A servo's output shaft turns the model's horn through ±90°. Datum: its underside, on its vertical axis.

- Driver: 10 steel teeth, module 0.5, 20°, shift +0.4, at +y, centres 11, z 0.1 to 4.7; reduction 3.3 : 1.
- Bearings: lower, 10 outside, z 0 to 2.5, turning on a fixed post inside it; upper, bore 6, z 7.2 to 9.7.
- Horn: 25-tooth spline, 5.9 across, z 10.7 to 14.7; M3 screw.
- Sensor key: block 4.08 x 2.6, z 2.7 to 6.6, driven without play.
- Stop pin: 2 x 6 mm, radius 6.8 at -y, top z 6.8.
- Room: 17.9 across. A wheel passes 3.46 from the axis, z 4.7 to 6.7.
- Loads: 1.5 N m, with 150 N sideways at z 13.7.
- -10 to 55 °C; 100,000 yearly.

Gear, shaft, spline and a rectangular pocket have to be one piece 14.7 mm long. Metal injection moulding forms them together in case-hardening steel. The teeth are case-hardened, because stage pressure reaches about 1,600 MPa, and have 0.2 mm root radii.

The 33 teeth are 17.6 mm across the tips and 4.1 mm wide. The lower bearing is pressed into a recess in the underside, so it takes no height of its own. The 5.98 mm upper seat is ground in the same holding as the recess, which keeps the two in line.

Below the upper bearing a collar 6.6 mm across sets the end play and clears the passing wheel by 0.16 mm.

With ±90° of travel, the teeth at -y never mesh. A 3.8 mm boss fills them there and holds the stop pin.

The key's pocket is 4 x 3.4 mm, so the key presses in across its width. The horn's thread is 5.5 mm deep and stops short of the pocket.

The model, in FreeCAD:

```python
"""Output gear."""

import FreeCAD as App
import Part
from FreeCAD import Vector
from math import acos, cos, hypot, pi, radians, sin, sqrt, tan

EDGE_R = 0.2
SPLINE_TEETH, SPLINE_D, SPLINE_ROOT_D, SPLINE_LAND = 25, 5.9, 5.2, 0.1  # for standard 25T horns
SPLINE_TOP, SPLINE_CHAMFER = 43, 0.35
HORN_SCREW_D, HORN_THREAD, HORN_DRILL_D, HORN_DRILL_DEPTH, HORN_SINK_D = 3, 5.5, 2.5, 7, 3.3  # M3 horn screw

MODULE, COUNT, SHIFT, TOPPING = 0.5, 33, 0.15, 0.05
THINNING = 0.025  # this gear's share of the backlash
ROOT_FILLET = 0.2
TIP_D = MODULE * (COUNT + 2 * (1 + SHIFT - TOPPING))
ROOT_D = MODULE * (COUNT - 2.5 + 2 * SHIFT)
PRESSURE_ANGLE = 20
LEAD_IN = 0.3
BEARING_BORE = 6
BEARING_D = 10
BEARING_W = 2.5
OUTPUT_Z = 28.3
OUTPUT_FACE = 4.1
COLLAR_D, COLLAR_L, SEAT_L, SEAT_PLAY, SEAT_PRESS = 6.6, 2.8, 2.8, 0.02, 0.01  # every gear has 0.3 of end play in all
RELIEF_D, RELIEF_DEPTH = 8.8, 0.2
STOP_PIN_D = 2
STOP_PIN_L = 6
STOP_PIN_R = 6.8
STOP_PIN_PROUD = 2.7
STOP_BOSS_D = 3.8
POCKET_W = 4
POCKET_L = 3.4
POCKET_R = 0.3
KEY_H = 3.9
OUTPUT_L = SPLINE_TOP - OUTPUT_Z
SPLINE_START = OUTPUT_FACE + COLLAR_L + SEAT_L
POCKET_MOUTH = BEARING_W + RELIEF_DEPTH
AXIS = Vector(0, 0, 1)


def polar(r, a, z=0):
    return Vector(r * cos(a), r * sin(a), z)


def tooth_outline():
    """Involute teeth, the first one centred on -Y."""
    angle = radians(PRESSURE_ANGLE)
    base_r, root_r, tip_r = MODULE * COUNT / 2 * cos(angle), ROOT_D / 2, TIP_D / 2
    half_at_base = (pi / 2 + 2 * SHIFT * tan(angle) - THINNING / MODULE) / COUNT + tan(angle) - angle

    def half(r):
        roll = acos(min(1, base_r / r))
        return half_at_base - tan(roll) + roll

    # Root fillet, tangent to the flank and to the root circle
    pitch = 2 * pi / COUNT
    centre_r = root_r + ROOT_FILLET
    start_r = hypot(base_r, sqrt(centre_r ** 2 - base_r ** 2) - ROOT_FILLET)
    foot = half(centre_r) + ROOT_FILLET / base_r
    radii = [start_r + (tip_r - start_r) * (k / 4) ** 1.5 for k in range(5)]
    tooth = []
    for side in (-1, 1):
        flank = Part.BSplineCurve()
        flank.interpolate([polar(r, side * half(r)) for r in radii])
        tooth.append(flank.toShape())
        start, end = polar(root_r, side * foot), polar(start_r, side * half(start_r))
        centre = polar(centre_r, side * foot)
        middle = centre + ((start + end) * 0.5 - centre).normalize() * ROOT_FILLET
        tooth.append(Part.Arc(start, middle, end).toShape())
    tooth.append(Part.Arc(polar(tip_r, -half(tip_r)), polar(tip_r, 0), polar(tip_r, half(tip_r))).toShape())
    tooth.append(Part.Arc(polar(root_r, foot), polar(root_r, pitch / 2), polar(root_r, pitch - foot)).toShape())
    edges = [edge.rotated(Vector(), AXIS, 360 * k / COUNT - 90) for k in range(COUNT) for edge in tooth]
    return Part.Face(Part.Wire(Part.sortEdges(edges)[0]))


def spline_corners(z):
    """The spline's V teeth, with a land at each tip and root."""
    pitch = 2 * pi / SPLINE_TEETH
    return [polar(d / 2, (k + phase) * pitch + side * SPLINE_LAND / d, z)
            for k in range(SPLINE_TEETH) for d, phase in ((SPLINE_D, 0), (SPLINE_ROOT_D, 0.5)) for side in (-1, 1)]


def polygon(points):
    return Part.Face(Part.makePolygon(points + points[:1]))


def countersunk_hole(radius, sink_radius, depth, top):
    """A hole down from its top, with a countersink of 90 degrees."""
    sink = sink_radius - radius
    hole = Part.makeCylinder(radius, depth, top - Vector(0, 0, depth))
    return hole.fuse(Part.makeCone(radius, sink_radius, sink, top - Vector(0, 0, sink)))


# The wheel, with a boss for the stop pin among the teeth that never mesh
wheel = tooth_outline().extrude(Vector(0, 0, OUTPUT_FACE))
boss = Part.makeCylinder(STOP_BOSS_D / 2, OUTPUT_FACE, Vector(0, -STOP_PIN_R, 0))
gear = wheel.fuse(boss).removeSplitter()

# Collar and seat of the upper bearing
collar = Part.makeCylinder(COLLAR_D / 2, COLLAR_L, Vector(0, 0, OUTPUT_FACE))
seat = Part.makeCylinder((BEARING_BORE - SEAT_PLAY) / 2, COLLAR_L + SEAT_L, Vector(0, 0, OUTPUT_FACE))

# Spline, chamfered at its end, with the hole of the horn screw
spline = polygon(spline_corners(SPLINE_START)).extrude(Vector(0, 0, OUTPUT_L - SPLINE_START))
end_chamfer = polygon([
    Vector(SPLINE_D / 2 - SPLINE_CHAMFER, 0, OUTPUT_L),
    Vector(SPLINE_D / 2 + SPLINE_CHAMFER, 0, OUTPUT_L - 2 * SPLINE_CHAMFER),
    Vector(SPLINE_D / 2 + SPLINE_CHAMFER, 0, OUTPUT_L),
])
end_chamfer.rotate(Vector(), AXIS, 180 / SPLINE_TEETH)  # keeps the seam between two teeth
spline = spline.cut(end_chamfer.revolve(Vector(), AXIS, 360))
gear = gear.multiFuse([collar, seat, spline]).removeSplitter()
gear = gear.cut(countersunk_hole(HORN_SCREW_D / 2, HORN_SINK_D / 2, HORN_THREAD, Vector(0, 0, OUTPUT_L)))
gear = gear.cut(Part.makeCylinder(HORN_DRILL_D / 2, HORN_DRILL_DEPTH, Vector(0, 0, OUTPUT_L - HORN_DRILL_DEPTH)))

# Recess of the lower bearing, pocket of the drive key and hole of the stop pin
recess_r = (BEARING_D - SEAT_PRESS) / 2
gear = gear.cut(Part.makeCylinder(recess_r, BEARING_W))
gear = gear.cut(Part.makeCone(recess_r + LEAD_IN, recess_r, LEAD_IN))
gear = gear.cut(Part.makeCylinder(RELIEF_D / 2, POCKET_MOUTH))
pocket = Part.makeBox(POCKET_L, POCKET_W, KEY_H, Vector(-POCKET_L / 2, -POCKET_W / 2, POCKET_MOUTH))
uprights = [e for e in pocket.Edges if abs(e.CenterOfMass.z - POCKET_MOUTH - KEY_H / 2) < 0.001]
gear = gear.cut(pocket.makeFillet(POCKET_R, uprights))
mouth = [e for e in gear.Edges
         if all(abs(v.Z - POCKET_MOUTH) < 0.001 and hypot(v.X, v.Y) < RELIEF_D / 2 - 0.1 for v in e.Vertexes)]
gear = gear.makeChamfer(LEAD_IN, mouth)
gear = gear.cut(countersunk_hole(STOP_PIN_D / 2, STOP_PIN_D / 2 + EDGE_R, STOP_PIN_L - STOP_PIN_PROUD,
                                 Vector(0, -STOP_PIN_R, OUTPUT_FACE)))

result = gear
Part.show(result)
```
